- An electric actuator lifts the front carriage of a field robot. This upright holds the actuator's upper end.
- It stands against the front face of a level bar of 30 mm square steel tube with 2 mm walls, to which it is welded. Heights are from that bar's middle.
- Two 5 mm fork plates flank the upright and hold the actuator's eye, which is 29 mm wide, between them.
- The forks' M8 bolts cross the upright at heights 47 and 92.
- The eye's pin is 115 mm ahead of the upright's middle, at height 80.
- Worst pull: 750 N, downward and 8 to 13 degrees forward.
- The top end takes a stock plastic plug. Outdoors, wet.
- 20 a year.

The eye sets the width. A 30 mm square tube holds the flat forks 30 mm apart, which leaves the 29 mm eye 1 mm of play without spacers.

The pull acts well ahead of the post. Just above the bar it makes up to 95 N m, and the 30 x 2 tube's section modulus of some 1,865 mm³ turns that into 51 MPa. S235 carries it easily and welds to the steel bar.

The tube is sawn to 147 mm. It starts level with the bar's underside, so the weld has the bar's full 30 mm height, and ends 40 mm above the upper bolt.

A tightened M8 would crush 2 mm walls. The two cross holes are therefore 13.2 mm, drilled in a jig, and take welded sleeves for the bolts. Powder coat protects the outside.

CAD program (FreeCAD, mm):

```python
"""Head post. z is the height over the ground; the middle of the bar that it is welded to lies at z = 603."""

import FreeCAD as App
import Part
from FreeCAD import Vector

X = Vector(1, 0, 0)
TUBE, WALL, CORNER = 30, 2, 3  # the frames' square tube
HALF = TUBE / 2
SLEEVE_HOLE = 13.2
LIFT_TOP = 603
HEAD_TOP = 735
FORK_BOLTS = (650, 695)

start = LIFT_TOP - HALF
end = HEAD_TOP


def rounded_bar(w, corner):
    """A square bar from start to end, its long edges rounded."""
    bar = Part.makeBox(w, w, end - start, Vector(-w / 2, -w / 2, start))
    return bar.makeFillet(corner, [e for e in bar.Edges if e.BoundBox.ZLength > 1])


piece = rounded_bar(TUBE, CORNER).cut(rounded_bar(TUBE - 2 * WALL, CORNER - WALL))
for z in FORK_BOLTS:
    piece = piece.cut(Part.makeCylinder(SLEEVE_HOLE / 2, 2 * TUBE, Vector(-TUBE, 0, z), X))

result = piece
Part.show(result)
```
